- Takes torque from a belt pulley outside a robot's wrist to a mitre gear inside it.
- Distances run along the shaft from the point where it crosses the tool's axis.
- Mitre gear: 8 mm bore, from 13.3 to 26.5; 3 × 10 mm key centred at 21. A 0.5 mm shim lies behind it.
- Two ball bearings 10 × 22 × 6: at 27 to 33 and 43 to 49, with a spacer between their inner rings.
- Lip seal for a 12 mm track: 50.5 to 55.5. Grease inside, dry outside.
- Pulley: 8 mm bore, from 60 to 78; 3 × 10 mm key centred at 66. Belt's middle at 73.
- A cover's inner face is at 81.8.
- 0.8 N m peak, reversing, about 4,300 rpm.
- Need: 300 a year.

The neighbours line up by size, so the shaft is stepped: 8 mm for the gear, 10 for the bearings, 12 for the seal, then 8 again for the pulley. It is 65 mm long, from 14 to 79.

The 12 mm collar does three jobs. One end stops the outer bearing, its surface carries the seal, and its other end seats the pulley. The 10 mm journal begins at 27.2, just inside the first bearing, so the shim bears on the inner ring and not on the step.

C45 is strong enough. Under a keyseat 1.8 mm deep a 6.2 mm core remains, and 0.8 N m twists it with 17 MPa. The belt bends it harder. On a pulley of 23 teeth at 5 mm, 0.8 N m makes a pull of 44 N; with the belt's tension, allow 90 N. At 13 mm from the collar that is 1.2 N m, or 50 MPa in the same core. Even trebled for the sharp corners, it stays well under the 250 MPa or so that C45 bears in reversed bending.

The shaft is turned and the two keyseats are milled. The bearing journal, at 10.005 mm for a light press, and the seal's track are ground.

Plain C45, at about 200 HB, is too soft for the seal's lip, which runs at 2.7 m/s and needs at least 45 HRC. So the collar is induction-hardened to 50 to 55 HRC before it is ground.

The seal goes on over the pulley's end. A 0.5 mm chamfer on the collar would start at 11 mm, too wide and too steep for the lip, so a cone leads it on, from 10 mm across at 60 to 12 mm at 57.2. That stays clear of the seal, which ends at 55.5, and the pulley still seats on the collar's end, which is 10 mm across.

The part in CadQuery (millimetres):

```python
"""Pinion shaft."""

import cadquery as cq

LEAD_IN = 0.5
TIGHT = 0.02
BODY_SIDE = 54
PINION_BEARING_Y = (27, 43)
PULLEY_GAP = 6
SMALL_SHAFT = 8
HUB_KEY = 3
HUB_KEY_LENGTH = 10
KEYSEAT = 1.8
PULLEY_KEY_Z = 6
MITRE_KEY_Z = 21
BEARINGS = {"6900": (10, 22, 6)}
SEALS = {"pinion": (12, 22, 5)}
MOTOR_SHAFT_LENGTH = 25

PULLEY_Y, SHAFT_END_Y, COLLAR_Y = BODY_SIDE + PULLEY_GAP, BODY_SIDE + MOTOR_SHAFT_LENGTH, PINION_BEARING_Y[1] + BEARINGS["6900"][2]
PINION_JOURNAL, PINION_COLLAR = BEARINGS["6900"][0] + TIGHT / 4, SEALS["pinion"][0]  # ground, the journal to k5
PINION_CONE = (10, 2.8)  # small end and length; leads the lip seal onto the collar, which is induction-hardened to 50 to 55 HRC before grinding

SHAFT_R = SMALL_SHAFT / 2 - 0.01
JOURNAL_Z = PINION_BEARING_Y[0] + 0.2
JOURNAL_CHAMFER = 0.3
PINION_SHAFT = [
    (0, 14),
    (SHAFT_R - LEAD_IN, 14),
    (SHAFT_R, 14 + LEAD_IN),
    (SHAFT_R, JOURNAL_Z),
    (PINION_JOURNAL / 2 - JOURNAL_CHAMFER, JOURNAL_Z),
    (PINION_JOURNAL / 2, JOURNAL_Z + JOURNAL_CHAMFER),
    (PINION_JOURNAL / 2, COLLAR_Y),
    (PINION_COLLAR / 2, COLLAR_Y),
    (PINION_COLLAR / 2, PULLEY_Y - PINION_CONE[1]),
    (PINION_CONE[0] / 2, PULLEY_Y),
    (SHAFT_R, PULLEY_Y),
    (SHAFT_R, SHAFT_END_Y - LEAD_IN),
    (SHAFT_R - LEAD_IN, SHAFT_END_Y),
    (0, SHAFT_END_Y),
]

shaft = cq.Workplane("XZ").polyline(PINION_SHAFT).close().revolve(360, (0, 0), (0, 1))

# Keyseats for the mitre gear and the pulley, drawn on their floor with x along the shaft
keyseats = (
    cq.Workplane(cq.Plane(origin=(SMALL_SHAFT / 2 - KEYSEAT, 0, 0), xDir=(0, 0, 1), normal=(1, 0, 0)))
    .pushPoints([(MITRE_KEY_Z, 0), (PULLEY_Y + PULLEY_KEY_Z, 0)])
    .rect(HUB_KEY_LENGTH, HUB_KEY)
    .extrude(KEYSEAT + 1)
    .edges("|X")
    .fillet(HUB_KEY / 2 - 0.02)
)

result = shaft.cut(keyseats)
```
